Fingers must not reach the roller chain of our conveyor from the carton's side. The chain runs along an L-shaped side frame; close that trough on the inside and at both ends.

x is negative from the end stop, y from the conveyor's middle, z from the frame's underside. The frame's floor is 2.66 mm thick and reaches y −336; its upright's inner face is y −383.3, with a 2.7 mm inside bend. The trough runs from x −963 to −37, under a cover whose inner face is at z 172.5. The chain is an 08B with its middle at y −355; 17 mm wide over its pins, it reaches y −346.5. Roller shells begin at y −335.

Ten roller necks, ø40, cross at z 116, x −76 and every 92 mm on, and are lowered in from above. Two ø16 rods cross at z 36, x −76 and −352. Two M6 idler bolts end here, at z 28, x −533 and −631. 150 a year.

Only 11.5 mm lies between chain pins and roller shells, so the guard is a single sheet there, 1.52 mm S235. It is laser cut, bent at both ends, welded to the frame's floor and powder coated.

Its outer face is at y −343. That leaves 2 mm to the chain's pins, 8 mm to the rollers and 7 mm of floor to weld on. So the sheet is welded on upright: at the chain's height it may lean 1 mm toward the pins at most. The sheet rises to z 170, 2.5 mm under the cover.

The rollers come in from above, so their openings are slots, 43 mm wide and open at the top: 1.5 mm round each neck. The slots stay open above the necks, and the cover has to shut them.

The ends turn back toward the frame and stop 3.7 mm short of its upright, clear of the inside bend. Rods get 18 mm holes. The idler bolts get 6.6 mm holes, so the guard holds their inner ends.

The part in CadQuery (millimetres):

```python
"""Chain guard. Closes the chain's trough on the inside and at both ends."""

import cadquery as cq

THIN = 1.52
GAUGE = 2.66
CLEAR = {3: 3.4, 4: 4.5, 5: 5.5, 6: 6.6, 8: 9.0, 10: 11.0, 12: 13.5, 16: 17.5}
CONVEYOR_L = 963
CONVEYOR_HALF = 386
WEB_Y = CONVEYOR_HALF - GAUGE
ROLLER_Z = 116
ROLLER_PITCH = 92
ROLLER_COUNT = 10
LAST_ROLLER = -76
ROLLERS = [LAST_ROLLER - k * ROLLER_PITCH for k in range(ROLLER_COUNT)]
CHAIN_T = 8.5
SPROCKET = 48.6
DRIVE_X = -582
IDLER = 32.6
IDLER_Z = 28
CHAIN_GUARD_Y = -343
NECK_SLOT = 43
COVER_TOP = 174
STOP_W = 36
ROD_D = 16
ROD_Z = 36
RODS_X = (-352, -76)


def idler_points():
    return [(DRIVE_X + side * (SPROCKET + 2 * CHAIN_T + IDLER) / 2, IDLER_Z) for side in (-1, 1)]


top, x0, x1, edge = COVER_TOP - 4, -CONVEYOR_L, -STOP_W - 1, GAUGE + 1 - WEB_Y
web = cq.Workplane("XZ", origin=(0, CHAIN_GUARD_Y, 0))

trough = (
    cq.Workplane("XY", origin=(0, 0, GAUGE))
    .moveTo(x0 + THIN, edge)
    .lineTo(x0 + THIN, CHAIN_GUARD_Y - THIN)
    .lineTo(x1 - THIN, CHAIN_GUARD_Y - THIN)
    .lineTo(x1 - THIN, edge)
    .close()
    .extrude(top - GAUGE)
    .edges("|Z and >Y")
    .fillet(THIN)
)

guard = (
    cq.Workplane("XY", origin=(0, 0, GAUGE))
    .moveTo(x0, edge)
    .lineTo(x0, CHAIN_GUARD_Y)
    .lineTo(x1, CHAIN_GUARD_Y)
    .lineTo(x1, edge)
    .close()
    .extrude(top - GAUGE)
    .edges("|Z and >Y")
    .fillet(2 * THIN)
    .cut(trough)
)

guard = (
    guard.copyWorkplane(web)
    .pushPoints([(x, top) for x in ROLLERS])
    .slot2D(2 * (top - ROLLER_Z) + NECK_SLOT, NECK_SLOT, 90)
    .cutThruAll()
)
guard = (
    guard.copyWorkplane(web)
    .pushPoints([(x, ROD_Z) for x in RODS_X])
    .circle((ROD_D + 2) / 2)
    .cutThruAll()
)
guard = (
    guard.copyWorkplane(web)
    .pushPoints(idler_points())
    .circle(CLEAR[6] / 2)
    .cutThruAll()
)

result = guard
```
